On a rack drive's vertical shaft, a pinion must be held at a fixed distance below the lower bearing. We need the distance piece between them. Its upper end bears on the bearing's inner ring, which is 25 mm inside and 33.6 outside; the outer ring begins at 34.2 mm and stands still. Its lower end bears on the pinion's hub, 50 mm in diameter, 36 mm below. The shaft there is 24.98 mm thick. An M8 screw in the shaft's end draws pinion, distance piece and inner ring together with about 17 kN, and all of them turn at up to 375 rpm. Bores and faces must let it slip on by hand. The yearly number is 24.

The piece only passes a clamping force along the shaft, so a plain turned ring of S235 is enough. The interfaces give its length, 36 mm between bearing and hub.

The outside matters most. At 32 mm it covers most of the inner ring's face but stays 1.1 mm clear of the outer ring all round, so it can't rub. The bore of 25.1 mm leaves 0.12 mm on the shaft: it slips on by hand, still does so with a thin zinc coat, and stays nearly central.

With edges chamfered 0.5 mm, each end face is about 220 mm², but not all of it bears. The inner ring's bore edge is rounded by about 1 mm, which leaves 182 mm² at the top, and 17 kN makes 93 MPa there. The keyway in the pinion's hub, 8 mm wide, leaves about 200 mm² at the bottom, so 85 MPa. Both are well below yield.

Bore and outside are turned in one chucking, and the ring is then parted off and faced to length. The faces need to be square, since a leaning face would tilt the bearing's ring.

The model, in CadQuery:

```python
"""Shaft sleeve."""

import cadquery as cq

DRIVE_T = 20
HOST_T = 25
HOST_GAP = 41
RACK_DEPTH = DRIVE_T + HOST_T + HOST_GAP
PINION_W = 31
PINION_HUB = (50, 14)
PINION_FACE = RACK_DEPTH - 2
SHAFT = 25
SHOULDER_DEPTH = PINION_FACE - PINION_W - PINION_HUB[1]
HOUSING_SINK = 3
SLEEVE_D = 32

SLEEVE_L = SHOULDER_DEPTH - HOUSING_SINK
SLEEVE_BORE = SHAFT + 0.1

result = (
    cq.Workplane("XY")
    .circle(SLEEVE_D / 2)
    .circle(SLEEVE_BORE / 2)
    .extrude(SLEEVE_L)
    .edges("%CIRCLE")
    .chamfer(0.5)
)
```
